Cover for the right knee drive and the lower thigh link of an exoskeleton. Thirty a year, wiped indoors.

From the knee axis: u up the thigh, z outboard. The drive fills radius 47 to z 20 and 45 to z 113, with a cable coil of radius 37 at z 121. A board with plugs, 54 wide, reaches z 82 near u 54 and z 69 at u 121. A sliding sleeve, 58 wide and up to z 60, enters from above as far down as u 128. At u 238 a 12 mm clamp sleeve ends at z 69, under a hand lever that must not press on the cover.

A lid closes the inboard side at z 10, with M3 screws at u 130 and 216, 31.5 mm either side. A 94 mm disc turns there on the axis, up to z 8. Above it, from z 9 to 20, lies the drive's clamp ring, also 94 mm, which stands still and carries the pin that stops the knee. It has a notch 5 mm wide and 2.2 deep, which stands at 100°, counted from up through forward, only if the ring is set for this knee. The cover must not go on over a ring set wrongly.

A cap disc, 40 mm and 1 mm thick, is glued flush into the cover's outboard face on the axis.

The 6 mm harness leaves below with its plugs on, between z 67 and 78, and sweeps from 132° to 292°, counted from up through forward.

The drive is tall and the link slim, so the cover is a drum of 50 mm radius, which reaches z 132 and flows into a sleeve 72 wide that reaches z 66 and ends at u 255. Smooth double curves at thirty a year mean sintered PA12, with 1.8 mm walls and paint.

The inboard side is open: a 94.6 mm hole that passes over the clamp ring and a 58 mm gap along the link, so the cover drops over the finished drive. Four bosses take M3 inserts for the lid. Inside the drum a 4 mm key at 100° reaches 1.6 mm into the clamp ring's notch, and meets solid metal if the ring is set wrongly. It must not be filed off to get the cover on.

The harness has a slot 11.5 mm high over its whole sweep. Below the knee a window 74 mm wide runs from the rim up into that slot, so the harness passes in with its plugs on; a piece of cloth can close it afterwards.

At the lever a raised seat ends at z 68. The clamp sleeve stands 1 mm above it and takes the lever's force, not the plastic.

The part in build123d (millimetres):

```python
"""Thigh cover right."""

import functools
import math
from build123d import *

KNEE_RANGE = (-3, 110)
INSERT_D = 4
ARM_D = 94
RING_Z = 14
KEY_D = 4
KEY_AT = 100
HOUSING_Z = 20
CLAMP_X = 238
SLEEVE_D = 12
WALL, COVER_Z, BULB_R, BULB_TOP, BULB_EDGE = 1.8, 10, 50, 132, 28
COVER_ROWS = [(0, BULB_R, BULB_TOP, BULB_EDGE), (20, 48, BULB_TOP, 30), (35, 45, 124, 30), (50, 42, 110, 27), (68, 40, 93, 21),
              (90, 38, 80, 16), (120, 37, 72, 12), (170, 36, 67, 9), (225, 36, 66, 8), (255, 36, 66, 8)]
COVER_END, COVER_SECTIONS = COVER_ROWS[-1][0], 52
NECK_Z = 16
OPENING_W = 58
LID_SCREWS = [(x, y) for x in (130, 216) for y in (-31.5, 31.5)]
LEVER_SEAT_W, LEVER_SEAT_T = 26, 2
WINDOW_TOP = 66.5
WINDOW_ANGLE = 48
CABLE_SLOT = 11.5
KNEE_WAY = (180 - WINDOW_ANGLE, 182 + KNEE_RANGE[1])
BADGE_D, BADGE_T = 40, 1


def polar(r, angle):
    return r * math.cos(math.radians(angle)), r * math.sin(math.radians(angle))


CENTRE = [(0, 0)]


def boss(d, z0, z1, spots=CENTRE, on=Plane.XY, mode=Mode.ADD):
    with Locations(*[on.location * Pos(x, y, (z0 + z1) / 2) for x, y in spots]):
        Cylinder(d / 2, abs(z1 - z0), mode=mode)


def bore(d, z0, z1, spots=CENTRE, on=Plane.XY):
    boss(d, z0, z1, spots, on, Mode.SUBTRACT)


def block(x0, x1, y0, y1, z0, z1, mode=Mode.ADD):
    with Locations(((x0 + x1) / 2, (y0 + y1) / 2, (z0 + z1) / 2)):
        Box(abs(x1 - x0), abs(y1 - y0), abs(z1 - z0), mode=mode)


def pad(sketch, z0, z1, on=Plane.XY, mode=Mode.ADD):
    extrude(on.offset(z0) * sketch, z1 - z0, dir=on.z_dir, mode=mode)


def pocket(sketch, z0, z1, on=Plane.XY):
    pad(sketch, z0, z1, on, Mode.SUBTRACT)


def outline(corners):
    """A polygon of corners (x, y) or (x, y, radius)."""
    area = sum(a[0] * b[1] - b[0] * a[1] for a, b in zip(corners, corners[1:] + corners[:1]))
    with BuildSketch() as sketch:
        Polygon(*[c[:2] for c in corners][::1 if area > 0 else -1], align=None)
        for x, y, r in (c for c in corners if len(c) == 3):
            fillet(sketch.vertices().sort_by_distance((x, y, 0))[0], r)
    return sketch.sketch


def rounded(x0, x1, y0, y1, r):
    return outline([(x0, y0, r), (x1, y0, r), (x1, y1, r), (x0, y1, r)])


def sector(r0, r1, a0, a1):
    a0, a1 = min(a0, a1), max(a0, a1)
    with BuildSketch() as sketch:
        with BuildLine():
            ThreePointArc(polar(r1, a0), polar(r1, (a0 + a1) / 2), polar(r1, a1))
            Line(polar(r1, a1), polar(r0, a1))
            ThreePointArc(polar(r0, a1), polar(r0, (a0 + a1) / 2), polar(r0, a0))
            Line(polar(r0, a0), polar(r1, a0))
        make_face()
    return sketch.sketch


def faired(rows, count):
    """Rows at even steps on curves through the given ones that start level and never overshoot."""
    rates = [[(v - u) / (b[0] - a[0]) for u, v in zip(a, b)] for a, b in zip(rows, rows[1:])]
    slopes = [[1, 0, 0, 0], *([2 * p * q / (p + q) if p * q > 0 else 0 for p, q in zip(a, b)] for a, b in zip(rates, rates[1:])), rates[-1]]
    for i in range(count):
        x = rows[0][0] + (rows[-1][0] - rows[0][0]) * i / (count - 1)
        k = min(sum(r[0] <= x for r in rows) - 1, len(rows) - 2)
        h = rows[k + 1][0] - rows[k][0]
        t = (x - rows[k][0]) / h
        yield [(1 + 2 * t) * (1 - t) ** 2 * a + t * (1 - t) ** 2 * h * p + t * t * (3 - 2 * t) * b + t * t * (t - 1) * h * q
               for a, b, p, q in zip(rows[k], rows[k + 1], slopes[k], slopes[k + 1])]


def lofted(rows, floor, wall, count):
    """A body along X through rows, flat at floor; with wall, the room inside it."""
    rows, sections = list(faired(rows, count)), []
    for k, (x, w, top, r) in enumerate(rows):
        a, b = rows[max(k - 1, 0)], rows[min(k + 1, count - 1)]
        w, top, r, low = w - wall, top - wall * math.hypot(1, (b[2] - a[2]) / (b[0] - a[0])), r - wall, floor + wall
        corners = [(x, w, low), (x, w, top - r), (x, w - r, top), (x, r - w, top), (x, -w, top - r), (x, -w, low)]
        sections.append(Wire([Edge.make_line(*corners[0:2]), Edge.make_tangent_arc(corners[1], (0, 0, 1), corners[2]), Edge.make_line(*corners[2:4]),
                              Edge.make_tangent_arc(corners[3], (0, -1, 0), corners[4]), Edge.make_line(*corners[4:6]), Edge.make_line(corners[5], corners[0])]))
    return Solid.make_loft(sections)


def bulb(wall=0, arc=360):
    """The drum over a drive, or its half beyond the axis; with wall, the room inside it."""
    section = outline([(0, COVER_Z + wall), (BULB_R - wall, COVER_Z + wall), (BULB_R - wall, BULB_TOP - wall, BULB_EDGE - wall), (0, BULB_TOP - wall)])
    return Solid.revolve((Plane.YZ * section).face(), arc, Axis.Z)


def cable_way(angles, width):
    top = WINDOW_TOP + CABLE_SLOT
    pocket(sector(BULB_R - 8, BULB_R + 8, *angles), top - width, top)


def cap_seat():
    floor = BULB_TOP - BADGE_T
    boss(BADGE_D + 2, floor - WALL, floor + 0.2)
    bore(BADGE_D + 0.4, floor, BULB_TOP + 2)


def ring_key(turn):
    boss(KEY_D, RING_Z, HOUSING_Z - 1, [polar(ARM_D / 2 + 0.4, turn * KEY_AT)])


@functools.cache
def link_cover():
    with BuildPart() as cover:
        add(lofted(COVER_ROWS, COVER_Z, 0, COVER_SECTIONS) - lofted(COVER_ROWS, COVER_Z, WALL, COVER_SECTIONS))
        add(bulb(0, 180) - bulb(WALL, 180))
        bore(ARM_D + 0.6, COVER_Z - 1, COVER_Z + WALL + 1)
        block(0, COVER_END + 1, -OPENING_W / 2, OPENING_W / 2, COVER_Z - 1, COVER_Z + WALL + 1, Mode.SUBTRACT)
        boss(8, COVER_Z, NECK_Z - 0.5, LID_SCREWS)
        bore(INSERT_D, COVER_Z, NECK_Z, LID_SCREWS)
        half = polar(BULB_R, WINDOW_ANGLE)[1]
        pocket(rounded(-half, half, 0, WINDOW_TOP + 0.5, 3), -BULB_R - 1, -20, Plane.YZ)      # lets the harness in, and shows the clamp ring
        cap_seat()
        seat, face = LEVER_SEAT_W / 2, COVER_ROWS[-1][2]
        pad(rounded(CLAMP_X - seat, CLAMP_X + seat, -seat, seat, 2), face - 1, face + LEVER_SEAT_T)
        bore(SLEEVE_D + 0.6, 55, 75, [(CLAMP_X, 0)])
    return cover.part


@functools.cache
def make_thigh_cover_left():
    with BuildPart() as cover:
        add(link_cover())
        cable_way(KNEE_WAY, CABLE_SLOT)
        ring_key(1)
    return cover.part


part = make_thigh_cover_left()

with BuildPart() as piece:
    mirror(part, Plane.XZ)

result = piece.part
```
